The back of a hand tool's plastic grip needs a soft surface for the palm and thumb.

- The grip body is polypropylene, 16.4 mm thick, with a rounded back of about 8 mm radius that swells toward the front for the thumb.
- The pad fills a recess 1.2 mm deep that ends at a step all round. It covers about 88 mm along the back and wraps onto both flat sides.
- Its surface is flush with the body.
- The hand squeezes with up to 300 N, often wet or muddy, and must not slide along the grip.
- It must stay bonded without glue, from -10 to 50 °C.
- Yearly need: 200,000.

A thermoplastic elastomer moulded as a second shot bonds to polypropylene without glue, and the recess's step gives it a clean, protected edge.

The pad keeps the full 1.2 mm of the recess. To stop a wet hand sliding, I cut eight looped grooves that run over the back and end on both sides. Each goes round a rib about 2 mm wide, and the groove is as wide as the rib. They repeat every 8.5 mm and slant 28°, so their edges lie across the direction of slip.

The grooves are 0.5 mm deep. That leaves 0.7 mm of rubber beneath them, and the soft ribs can still strip from the mould. A border groove 0.6 mm wide runs 0.9 mm inside the edge and frames the pattern.

The part in FreeCAD (millimetres):

```python
"""Outer pad."""

from math import radians, sin, tan
import FreeCAD as App
import Part
from FreeCAD import Vector

GRIP_H = 8.2
GRIP_INNER = 4.7
GRIP_R = 2.5
DRAFT = 1.5
GRIP_ROWS = [(22, 25.7, 8), (30, 27.6, 8), (38, 28.2, 8), (46, 26.7, 8), (54, 24.7, 8),  # x, back, its radius
             *[(x, 24.3, 8) for x in range(62, 119, 8)], (126, 23.7, 7.8), (132, 22.7, 7.2),
             (136, 21.3, 6.6), (138.5, 19.5, 6.2), (140, 17.2, 6), (140.6, 15.2, 5.8)]
PAD_T, GROOVE_DEPTH = 1.2, 0.5
OUTER_PAD = [(30, 32, 0), (40.5, 10.5, 8), (91, 18.3, 60), (110, 14.5, 4), (126, 31, 0)]
GROOVE_AT, GROOVE_PITCH, GROOVE_W, GROOVE_SLANT = (40, 29), 8.5, 2, 28  # each groove runs round a rib of its own width
GROOVE_ENDS = [15, 16.2, 17.5, 18.8, 20, 20.8, 20.3, 19.3]
BORDER, BORDER_W = 0.9, 0.6


def rounded(rows, grow=0):
    """A closed wire from anticlockwise corners (x, y, radius), grown outward all round."""
    points = [Vector(x, y, 0) for x, y, _ in rows]
    corners = []
    for i, (_, _, radius) in enumerate(rows):
        to_last = (points[i - 1] - points[i]).normalize()
        to_next = (points[(i + 1) % len(points)] - points[i]).normalize()
        inward = (to_last + to_next).normalize()
        half = to_last.getAngle(to_next) / 2
        step = grow if to_next.cross(to_last).z > 0 else -grow  # a hollow corner tightens as the outline grows
        if radius:
            radius += step
        corner = points[i] - inward * (step / sin(half))
        setback = radius / tan(half)
        corners.append((corner + to_last * setback,
                        corner + inward * (radius / sin(half) - radius),
                        corner + to_next * setback,
                        radius))
    edges = []
    for (start, middle, end, radius), following in zip(corners, corners[1:] + corners[:1]):
        if radius:
            edges.append(Part.Arc(start, middle, end).toShape())
        edges.append(Part.LineSegment(end, following[0]).toShape())
    return Part.Wire(edges)


def bezier(poles):
    curve = Part.BezierCurve()
    curve.setPoles(poles)
    return curve.toShape()


def grip_loft(inset):
    """The grip's upper half, so far under its skin: flat inner face and top, half-round back."""
    sections = []
    for x, back, radius in GRIP_ROWS:
        inner, back, top, big, small = GRIP_INNER + inset, back - inset, GRIP_H - inset, radius - inset, GRIP_R - inset
        lean = tan(radians(DRAFT))
        back_foot = Vector(x, back, 0)
        back_top = Vector(x, back - big, top)
        inner_top = Vector(x, inner + small, top)
        inner_side = Vector(x, inner + (top - small) * lean, top - small)
        inner_foot = Vector(x, inner, 0)
        sections.append(Part.Wire([
            bezier([back_foot, Vector(x, back - top * lean, top - 0.45 * big),
                    Vector(x, back - 0.45 * big, top), back_top]),
            Part.LineSegment(back_top, inner_top).toShape(),
            bezier([inner_top, Vector(x, inner + 0.5 * small, top),
                    Vector(x, inner + (top - 0.5 * small) * lean, top - 0.5 * small), inner_side]),
            Part.LineSegment(inner_side, inner_foot).toShape(),
            Part.LineSegment(inner_foot, back_foot).toShape(),
        ]))
    return Part.makeLoft(sections, True, False, False, 8)


def prism(outline):
    """All that stands over an outline, to above the grip."""
    return Part.Face(outline).extrude(Vector(0, 0, GRIP_H + 1))


def bed(pad):
    height = GRIP_H + 1
    rim = rounded(pad, height * tan(radians(DRAFT)))
    rim.translate(Vector(0, 0, height))
    return Part.makeLoft([rounded(pad), rim], True, True).cut(grip_loft(PAD_T))


def grooves():
    room = prism(rounded(OUTER_PAD, -BORDER)).cut(prism(rounded(OUTER_PAD, -BORDER - BORDER_W)))
    lean = tan(radians(GROOVE_SLANT))
    for k, end in enumerate(GROOVE_ENDS):
        x = GROOVE_AT[0] + k * GROOVE_PITCH

        def slanted(inset):
            front, rear, top = x + inset, x + 3 * GROOVE_W - inset, GROOVE_AT[1] + 2 + inset
            corners = (front, end + inset), (rear, end + inset), (rear, top), (front, top)
            return prism(rounded([(u + (GROOVE_AT[1] - y) * lean, y, 0.6) for u, y in corners]))

        room = room.fuse(slanted(0)).cut(slanted(GROOVE_W))
    return room.cut(grip_loft(GROOVE_DEPTH))


half = grip_loft(0).common(bed(OUTER_PAD)).cut(grooves())
result = half.fuse(half.mirror(Vector(0, 0, 0), Vector(0, 0, 1))).removeSplitter()
Part.show(result)
```
